- Job: soft grip surface on the first link of a robotic thumb, where tools and bottles rest against it.
- Datum: the link's base axis; z to the thumb's tip, y to the back, x across.
- Link: aluminium, 18 mm wide, with rounded front corners. Its front slopes from y = -10 at z = 11 to y = -5.6 at z = 36.
- Recess: 1 mm deep, over the front from about z = 11 to 35 and round both sides back to y = 5. The pad must end flush.
- The recess crosses the joint between the link's housing and its side cover.
- Load: pressing and rubbing by held objects, a few newtons, mostly along the thumb.
- Dry rooms, handled by students.
- Quantity: 300 a year.

The pad has to follow a sloping front and two rounded corners, so it is moulded to shape in silicone instead of cut from sheet. A two-part press mould suits 300 a year.

It is 1 mm thick and fills its recess. In section it is a U: it covers the front and runs back along both sides to y = 5, so an object that rolls off the front still meets silicone. The sides also help to hold the pad in place, and silicone stretches enough to come off the mould's core and go over the link.

The sides are parallel, so they alone can't stop the pad from coming off forward. It is glued to the link's housing with primer and silicone adhesive, after the side cover is screwed on. No adhesive goes on the cover or into the joint: there the pad only lies in its recess, and folds back when the cover has to come off.

Objects slip mainly along the thumb, so the grip grooves run across it. There are 14, each 0.6 mm wide, at 1.5 mm pitch from z = 13. They are 0.2 mm deep and leave 0.8 mm of silicone beneath. They stop 1.5 mm short of the pad's rear edges, which stay smooth.

CAD program (CadQuery, mm):

```python
"""Thumb pad."""

import math
import cadquery as cq

PAD_T = 1
THUMB_ROWS = [(-8, 9, -10.3, 13.9, 5, 4, 4), (-3, 9, -10.3, 14.9, 5, 4, 4), (9, 9, -10.1, 16.8, 6, 5, 5), (18, 9, -8.8, 17.6, 6, 5, 5), (31, 9, -6.3, 17.8, 6, 5, 5),
              (38, 9, -5.5, 17.6, 5.5, 5, 5), (45, 9, -7, 17.2, 5, 5, 5), (54, 9, -7.2, 16.5, 5, 5, 5)]
THUMB_PAD = [(-13, 11.4), (-1, 10.6, 6), (5, 16, 7), (5, 33, 4.5), (-13, 36.2)]
RIB_PITCH, RIB_GROOVE = 1.5, (0.6, 0.2)


def outline(corners):
    """A closed YZ profile through corners (a, b); a third number rounds that corner."""
    points, turns = [cq.Vector(*c[:2]) for c in corners], []
    for k, (p, c) in enumerate(zip(points, corners)):
        if len(c) == 2:
            turns.append([p])
            continue
        a, b = (points[k - 1] - p).normalized(), (points[(k + 1) % len(points)] - p).normalized()
        half = math.acos(a.dot(b)) / 2
        run = c[2] / math.tan(half)
        turns.append([p + a * run, p + (a + b).normalized() * (c[2] / math.sin(half) - c[2]), p + b * run])
    start = turns[0][-1]
    profile = cq.Workplane("YZ").moveTo(start.x, start.y)
    for turn in turns[1:] + turns[:1]:
        profile = profile.lineTo(turn[0].x, turn[0].y)
        if len(turn) == 3:
            profile = profile.threePointArc((turn[1].x, turn[1].y), (turn[2].x, turn[2].y))
    return profile.close()


def section(z, half, y0, y1, nose, back_depth, back_width):
    """A link's outline at height z: four flats joined by quarter ellipses."""
    fit, pull = min(1, 0.985 * (y1 - y0) / (nose + back_depth)), 0.552
    corners = []
    for sx, y, wide, deep in ((1, y0, nose, nose), (1, y1, back_width, -back_depth), (-1, y1, back_width, -back_depth), (-1, y0, nose, nose)):
        tip = cq.Vector(sx * half, y, z)
        a, b = tip - cq.Vector(sx * min(wide, 0.985 * half), 0, 0), tip + cq.Vector(0, deep * fit, 0)
        corners.append([a, a + (tip - a) * pull, b + (tip - b) * pull, b][::1 if sx * deep > 0 else -1])
    return cq.Wire.assembleEdges([edge for c, following in zip(corners, corners[1:] + corners[:1])
                                  for edge in (cq.Edge.makeBezier(c), cq.Edge.makeLine(c[-1], following[0]))])


def even(rows, count=22):
    """Rows at even steps on curves that never overshoot the given ones."""
    steps = [math.hypot(b[0] - a[0], max(abs(v - u) for u, v in zip(a[1:4], b[1:4]))) for a, b in zip(rows, rows[1:])]
    rates = [[(v - u) / h for u, v in zip(a, b)] for a, b, h in zip(rows, rows[1:], steps)]
    slopes = [rates[0], *([2 * p * q / (p + q) if p * q > 0 else 0 for p, q in zip(a, b)] for a, b in zip(rates, rates[1:])), rates[-1]]
    out = []
    for i in range(count):
        s, k = i * sum(steps) / (count - 1), 0
        while k < len(steps) - 1 and s > steps[k]:
            s, k = s - steps[k], k + 1
        t, h = s / steps[k], steps[k]
        out.append([(1 + 2 * t) * (1 - t) ** 2 * a + t * (1 - t) ** 2 * h * p + t * t * (3 - 2 * t) * b + t * t * (t - 1) * h * q
                    for a, b, p, q in zip(rows[k], rows[k + 1], slopes[k], slopes[k + 1])])
    return out


def skin(rows, wall=0):
    """The smooth solid through rows, or what lies a wall's thickness inside it."""
    rows, wires = even(rows), []
    for k, (z, half, y0, y1, *corners) in enumerate(rows):
        a, b = rows[max(k - 1, 0)], rows[min(k + 1, len(rows) - 1)]
        inset = [wall * math.hypot(1, (b[i] - a[i]) / (b[0] - a[0])) for i in (1, 2, 3)]
        wires.append(section(z, half - inset[0], y0 + inset[1], y1 - inset[2], *(c - wall for c in corners)))
    return cq.Workplane(obj=cq.Solid.makeLoft(wires))


def ribbed(rows, region, first, count):
    """A skin with fine grip grooves across it, inside a region seen from the side."""
    grooves = (
        cq.Workplane("YZ")
        .pushPoints([(0, first + k * RIB_PITCH + RIB_GROOVE[0] / 2) for k in range(count)])
        .rect(60, RIB_GROOVE[0])
        .extrude(12, both=True)
        .intersect(outline(region).extrude(12, both=True).translate((0, -1.5, 0)))
        .cut(skin(rows, RIB_GROOVE[1]))
    )
    return skin(rows).cut(grooves)


def thumb_pad_room():
    return outline(THUMB_PAD).extrude(14, both=True).cut(skin(THUMB_ROWS, PAD_T))


def thumb_pad_skin():
    return ribbed(THUMB_ROWS, THUMB_PAD, 13, 14)


outside = thumb_pad_skin()
room = thumb_pad_room()

result = outside.intersect(room)
```
